- A bright, round eye that stands out from the face of a toy robot. It does not light up.
- It sits on a flat 0.8 mm steel plate, over a 4.2 mm hole. The next holes are 10 mm away, centre to centre, and should stay open.
- An M4 x 10 pan head screw runs through the eye and the plate into a nut 3.2 mm high behind. The head is 7 mm across and bears on the eye's front.
- At least two thread pitches (1.4 mm) must show past the nut.
- A child tightens the screw to about 0.5 N m.
- Handled indoors; no sharp edges.
- Two per robot, 100,000 a year.

The screw sets the length: 10 mm less 0.8 of plate, 3.2 of nut and 1.4 of spare thread leaves 4.6 mm. I make the eye 4.5 mm long.

It is 10 mm across at the plate. Its edge then ends 2.9 mm short of the neighbouring holes, and it still shows as a clear ring around the 7 mm screw head. The front edge has a 0.8 mm radius, which leaves a flat of about 8.2 mm for the head.

ABS, coloured orange right through, needs no paint that could chip under the screw. At 0.5 N m the screw presses with about 625 N on 25 mm², or 25 MPa, which ABS stands.

It is injection moulded. The outside tapers by 1° towards the front. The bore tapers the same way, from almost 4.4 mm at the plate to 4.2 mm in front, so the piece stays on the core's pin when the mould opens.

The part in build123d (millimetres):

```python
"""Eye."""

import math
from build123d import *

HOLE = 4.2  # clearance for M4
EYE_D, EYE_L, EYE_EDGE = 10, 4.5, 0.8
DRAFT = 1


def tan(angle):
    return math.tan(math.radians(angle))


draft = EYE_L * tan(DRAFT)
with BuildPart() as eye:
    with BuildSketch(Plane.XZ) as section:
        Polygon((HOLE / 2 + draft, 0), (EYE_D / 2, 0), (EYE_D / 2 - draft, EYE_L), (HOLE / 2, EYE_L), align=None)
        fillet(section.vertices().group_by(Axis.Y)[-1].sort_by(Axis.X)[-1], EYE_EDGE)
    revolve(axis=Axis.Z)

result = eye.part
```
